One small part does two jobs in a robot's lift and turntable. Under three guide posts it is the upper end stop. On two gearmotor shafts it keeps the pinion on. Sizes are from the face it sits against.

- Post: 30 mm across, with an M8 thread in its end. It runs in a 41 mm bore that necks down to 32 mm.
- A buffer ring, 30.5 × 40 × 2 mm, lies on the part round the post and meets that neck.
- If the lift runs into its stop at full force, each post is pulled with 10 kN.
- At the lowest position, 8 mm is left below the post before anything would hang under the chassis.
- Shaft: 25 mm, M8 thread, ending 0.5 mm inside the pinion. The pinion's tooth roots are 52 mm across.
- 1,000 a year.

A plain disc of 40 mm suits both places. It carries the whole buffer ring, passes the 41 mm bore, and on the shaft it covers the pinion's bore without reaching the teeth. Since the shaft ends 0.5 mm short, the disc clamps the pinion and not the shaft.

The stop decides the strength. The neck pushes on the disc's rim while one M8 screw holds its middle, so it bends like a saucer. At 10 kN a 6.35 mm disc sees about 200 MPa across its diameter. S235 would be close to yielding, so I cut it from heat-treated 42CrMo4 plate.

A cap head would add 8 mm below the post, where only 8 mm is free in all. The hole is therefore countersunk, and the screw ends flush at 6.35 mm. Laser cutting and one countersink finish the part.

CAD program (build123d, mm):

```python
"""End washer."""

from build123d import *

T_WALL = 6.35
CLEAR = {3: 3.4, 4: 4.5, 5: 5.5, 6: 6.6, 8: 9, 10: 11}
SINK = 2.24  # ISO 10642 head diameter over thread diameter
WASHER_D = 40
WASHER_T = T_WALL
UP = (Align.CENTER, Align.CENTER, Align.MIN)


def on_face(points, z, under=False):
    return Locations(*[Location((*p, z), (180 * under, 0, 0)) for p in points])


def countersinks(points, thread, z, under=False):
    with on_face(points, z, under):
        CounterSinkHole(CLEAR[thread] / 2, SINK * thread / 2, counter_sink_angle=90)


def round_step(diameter, z0, z1, mode=Mode.ADD):
    with Locations((0, 0, z0)):
        Cylinder(diameter / 2, z1 - z0, align=UP, mode=mode)


with BuildPart() as washer:
    round_step(WASHER_D, 0, WASHER_T)
    countersinks([(0, 0)], 8, WASHER_T)

result = washer.part
```
